Sealing the tank's filler cap is a job for one loose ring. The cap closes by hand with a short turn, gloves on.

Shut, the cap's flat underside stands 3.4 mm above the neck's flat face. The neck's face ends at 158 mm across. Inside, a strainer flange 143 mm across and 1.5 mm thick lies on it. The cap has a low round spigot, 145 mm across and 1.4 mm deep, which the ring should hang on when the cap is off, with no glue.

The neck is a plastic moulding, so expect a few tenths of unevenness. The tank breathes through a valve, so there is only splash and sloshing to hold, of water and spray mix. The ring slides on the neck through 35° at each closing. 3,000 a year.

With only splash to hold and a hand to close it, the ring should be soft. I take closed-cell EPDM foam, which doesn't soak up liquid, and die-cut it from 5 mm sheet.

In the 3.4 mm gap, 5 mm is squeezed by 32%. That leaves enough spring to follow a few tenths of unevenness, and foam doesn't need the closing force of solid rubber.

The bore is 143.6 mm. Stretched by 1% over the 145 mm spigot it stays on the cap by itself, and it clears the strainer's flange. The outside is cut at 158 mm, to match the edge of the neck's face. On the spigot that leaves a band 6.5 mm wide to seal on the face.

EPDM doesn't like oil. Spray mixes with oily carriers need a soak test before I release it.

CAD program (CadQuery, mm):

```python
"""Cap gasket."""

import cadquery as cq

LUG_IN = 79
GASKET_BORE, GASKET_T = 145, 5  # closed-cell foam, squeezed 32%


def ring(bore, d, length):
    return cq.Workplane("XY").circle(d / 2).circle(bore / 2).extrude(length)


def make_cap_gasket():
    return ring(GASKET_BORE - 1.4, 2 * LUG_IN, GASKET_T)


result = make_cap_gasket()
```
